This beam holds down the two gearbox feet farthest from the reel on a cable winder. The reel overhangs the opposite side, so it tries to lift the beam.

The datum is the midpoint between two 55 mm square posts, x toward the motor and y toward the reel. The posts stand under the beam at x = ±117.5 mm. Two 55 mm square ties butt against its reel side at the same x. With a 3 mm plate on each end it must finish flush with the posts, 290 mm overall. Two steel bushes stand upright in it at x = -26 and +114 mm, both at y = +6.5 mm. Each has a 19.8 mm shank, 55 mm long, under a 28 mm head.

The reel lifts each bush with 2,160 x 228 / 100 / 2 = 2.5 kN. The line's peak pull adds 1,900 x 285 / 140 / 2 = 1.9 kN at x = -26. We build 200 a year.

Up to 4.4 kN pulls upward on one bush, between posts 235 mm apart. I use 55 x 55 x 3 mm square tube in S235, sawn to 284 mm so that the two end plates bring it to 290 mm. Its width matches posts and ties, and it welds to them without preparation.

The 20 mm holes go through both the top and the bottom wall. Each bush can then be welded at both, and its pull doesn't bend a single 3 mm wall. The 28 mm heads still overlap the holes by 4 mm all round.

The worst bush bends the beam with 4,400 x 91.5 / 235 x 143.5 = 246 N m. Even with the holes counted as empty, that is about 35 MPa.

End plates and bushes close the tube, so a 4 mm hole in the underside, at mid-length, vents it during welding.

CAD program (OpenSCAD, mm):

```openscad
// Front seat beam.

$fn = 96;
eps = 0.01;

TUBE = 55;
TUBE_WALL = 3;
TUBE_R = 4;
CAP_T = 3;
VENT_D = 4;  // lets the air out of each tube while it is welded
PEDESTAL_X = -106;
PEDESTAL_W = 290;
PEDESTAL_FRONT = -102;
PEDESTAL_D = 155;
SEAT_BEAM_L = PEDESTAL_W - 2 * CAP_T;
POST_YS = [PEDESTAL_FRONT + TUBE / 2, PEDESTAL_FRONT + PEDESTAL_D - TUBE / 2];
BUSH_HOLE = 20;
FOOT_HOLES = [140, 100];
AXIS_X = -62;
GEAR_Y = -18;
SIDES = [-1, 1];

module rounded_square(size, r) {
    offset(r = r) square(size - 2 * r, center = true);
}

// Square tube along x, vented through its underside.
module frame_tube(length) {
    difference() {
        rotate([90, 0, 90])
            linear_extrude(length, center = true)
                difference() {
                    rounded_square(TUBE, TUBE_R);
                    rounded_square(TUBE - 2 * TUBE_WALL, TUBE_R - TUBE_WALL);
                }
        translate([0, 0, -TUBE]) cylinder(h = TUBE, d = VENT_D);
    }
}

// Where the feet of worm box 090 fall on the front (0) or rear (1) seat beam.
function seat_holes(row) =
    let (y = GEAR_Y + SIDES[row] * FOOT_HOLES[1] / 2 - POST_YS[row])
    [for (side = SIDES) [AXIS_X + side * FOOT_HOLES[0] / 2 - PEDESTAL_X, y]];

row = 0;

difference() {
    frame_tube(SEAT_BEAM_L);
    for (p = seat_holes(row))
        translate(p) cylinder(h = TUBE + 2 * eps, d = BUSH_HOLE, center = true);
}
```
